Two springs pull each end of a robot's paired rods together. Each hook hangs on a steel cross pin and swings ±40° with every pick; this piece goes between hook and pin.

- Pin: 4 mm, standing out sideways from an 18 mm round shank, 4 mm off the shank's axis toward the other rod. Distances from that axis are measured along the pin.
- Hook: 1.6 mm stainless wire, 6.8 mm inside. It must stay 16 mm from the shank's axis, so that the 10 mm coils clear the shank.
- Outward, a retaining clip on the pin starts 19.7 mm from the shank's axis.
- Pull: 39 N with the hook square to the shank, 43 N at full swing; it never lets go.
- No grease allowed. Hook and piece must go on by hand.
- 4,800 a year.

Wire rocking on a bare pin would saw into it, so the hook rests in a bush and the bush rocks on the pin. Acetal does that dry, and a lathe turns and parts it complete from rod.

- The groove is 6.7 mm across, 0.1 mm under the hook's inside, so the wire lies round it and does not rub. It is 3 mm wide for the 1.6 mm wire.
- Collars of 9 mm on each side keep the hook there.
- A plain foot runs inward until 0.2 mm from the shank, with another 0.2 mm left at the clip. The length of 10.3 mm thus sets the 16 mm by itself, without washers.
- The bore is 4.1 mm, free on the pin. Over its length 43 N presses with about 1 MPa.
- A small chamfer at the foot helps it onto the pin.

The model, in build123d:

```python
"""Spring bush. Rocks on its pin with the spring's hook, between the shank and an E-clip.
The origin is the middle of the groove, 16 from the shank's axis; z runs outward along the pin."""

from build123d import *

ROD_D = 18
PIN_D = 4
SPRING_OFFSET = 16
BUSH_D, BUSH_WIDTH, BUSH_GROOVE, BUSH_GROOVE_WIDTH, BUSH_PLAY = 9, 7, 6.7, 3, 0.1
BUSH_FOOT = ROD_D / 2 + 0.2 - SPRING_OFFSET


def half_section(*points):
    """A section through the z axis, from diameters and heights."""
    return Plane.XZ * Face(Wire.make_polygon([(d / 2, z) for d, z in points]))


w, g, bore = BUSH_WIDTH / 2, BUSH_GROOVE_WIDTH / 2, PIN_D + BUSH_PLAY
section = half_section((bore, BUSH_FOOT + 0.4), (bore + 0.8, BUSH_FOOT), (BUSH_GROOVE, BUSH_FOOT), (BUSH_GROOVE, -w), (BUSH_D, -w), (BUSH_D, -g), (BUSH_GROOVE, -g), (BUSH_GROOVE, g), (BUSH_D, g), (BUSH_D, w), (bore, w))
with BuildPart() as bush:
    revolve(section)

result = bush.part
```
